This wall closes the back of a slope mower's welded frame and carries its electrics. Datums: machine middle, ground (z), and the wall's front face.

It meets the rear edges of two side plates (outer faces ±430, z 165 to 383) and two posts (outer faces ±274, up to z 483). A removable cover passes over it at z 478.

It carries:

- Control box: four M6 rubber mounts, ±225, z 265 and 428.
- Converter and regulator: M4 on 76 × 116, centred ±325, z 290.
- Brake resistor, behind: M4 on 32 × 182, centred 398 right, z 280; its 16 mm gland sits 66 higher.
- Two cable grommets for 50 mm holes, ±100, z 280.
- Bumper: 38 mm tube ends at ±330, z 272, each pushing forward with 1 kN. They need venting for the coating oven.

A 30 mm exhaust pipe passes 154 right of the middle, sloping down rearward at 21°; its axis moves between z 119 and 209. We build 300 yearly.

Nearly everything here is a hole at a given place, so one laser-cut sheet with one fold does the job. It is 4 mm S235, welded to the frame and coated with it. The M4 holes are tapped straight into the sheet, which saves twelve nuts.

The outline is 860 mm wide up to z 385, to cover the side plates' edges, and 548 mm wide up to z 474, just under the cover. The lower edge is folded 40 mm rearward as a stiffening foot.

The exhaust gets a notch 50 mm wide, open at the bottom and rounded at z 238. It leaves 10 mm beside the pipe and 12 mm above it at the highest position. The notch cuts the foot, so this is the weak section: 1 kN × 96 mm / (236 × 4² / 6 mm³) = 153 MPa, under the steel's 235. Holes of 6 mm vent the bumper.

The part in OpenSCAD (millimetres):

```openscad
// Rear wall. x = 0 is the machine's middle, with +x to its left; z = 0 is the ground. The wall's front face lies at y = 440, and +y points rearward.

$fn = 96;
eps = 0.01;

SIDE_X = 430;
SIDE_T = 8;
SIDE_IN = SIDE_X - SIDE_T;
REAR_Y = 440;
REAR_T = 4;
SHOULDER_Z = 385;
POST_X = 270;
POST_T = 4;
TAIL_Z = 478;
BUMPER_X = 330;
BUMPER_Z = 272;
STAND_X = 135;
PIPE_D = 30;
PIPE_LUG_T = 4;
PIPE_X = -STAND_X - PIPE_LUG_T - PIPE_D / 2;
PIPE_NOTCH = [50, 238];
BUFFERS = [for (s = [1, -1], z = [265, 428]) [s * 225, z]];
LEAD_HOLES = [[100, 280], [-100, 280]];
LEAD_HOLE_D = 50;
// feet, places
CONVERTER = [[for (u = [-38, 38], v = [-58, 58]) [u, v]], [[325, 290], [-325, 290]]];
CHOPPER = [[for (u = [-16, 16], v = [-91, 91]) [u, v]], [[-398, 280]]];  // outside, on the rear wall
CHOPPER_GLAND = 66;
GLAND_D = 16;
CLEAR_M6 = 6.6;
SIDES = [1, -1];

WALL_Z = 165;
FOOT_Y = REAR_Y + 40;
BEND_IN = REAR_T;
BEND_OUT = BEND_IN + REAR_T;

// A symmetric outline from its +x half.
function both_ways(half) =
    concat(half, [for (i = [len(half) - 1:-1:0]) [-half[i][0], half[i][1]]]);

function polar(r, degrees, centre = [0, 0]) =
    centre + r * [cos(degrees), sin(degrees)];

function foot_holes(unit) = [for (p = unit[1], f = unit[0]) p + f];

// Cuts an x-z outline through the sheet at the wall's front face.
module cut_out(deep = 20) {
    translate([0, REAR_Y + deep, 0])
        rotate([90, 0, 0])
            linear_extrude(2 * deep)
                children();
}

// Holes through the wall.
module pierce(places, d, deep = 20) {
    cut_out(deep)
        for (p = places)
            translate(p) circle(d = d);
}

module slot(a, b, w) {
    hull()
        for (p = [a, b])
            translate(p) circle(d = w);
}

module wall() {
    x = POST_X + POST_T;
    translate([0, REAR_Y + REAR_T, 0])
        rotate([90, 0, 0])
            linear_extrude(REAR_T)
                polygon(both_ways([
                    [SIDE_X, WALL_Z + BEND_OUT],
                    [SIDE_X, SHOULDER_Z],
                    [x, SHOULDER_Z],
                    [x, TAIL_Z - 4]
                ]));
}

// The foot and its bend, with a short upright that runs into the wall.
module foot() {
    centre = [REAR_Y + BEND_OUT, WALL_Z + BEND_OUT];
    steps = 24;
    rotate([90, 0, 90])
        linear_extrude(2 * (SIDE_IN - 1), center = true)
            polygon(concat(
                [for (i = [0:steps]) polar(BEND_OUT, 180 + 90 * i / steps, centre)],
                [[FOOT_Y, WALL_Z], [FOOT_Y, WALL_Z + REAR_T]],
                [for (i = [0:steps]) polar(BEND_IN, 270 - 90 * i / steps, centre)],
                [[REAR_Y + REAR_T, centre[1] + REAR_T], [REAR_Y, centre[1] + REAR_T]]
            ));
}

difference() {
    union() {
        wall();
        foot();
    }
    pierce(BUFFERS, CLEAR_M6, 5);
    pierce(LEAD_HOLES, LEAD_HOLE_D, 5);
    pierce(concat(foot_holes(CONVERTER), foot_holes(CHOPPER)), 4, 5);
    pierce([for (p = CHOPPER[1]) p + [0, CHOPPER_GLAND]], GLAND_D + 1, 5);
    cut_out(50)
        slot([PIPE_X, 100], [PIPE_X, PIPE_NOTCH[1] - PIPE_NOTCH[0] / 2], PIPE_NOTCH[0]);
    pierce([for (s = SIDES) [s * BUMPER_X, BUMPER_Z]], 6, 5);  // vents the bumper
}
```
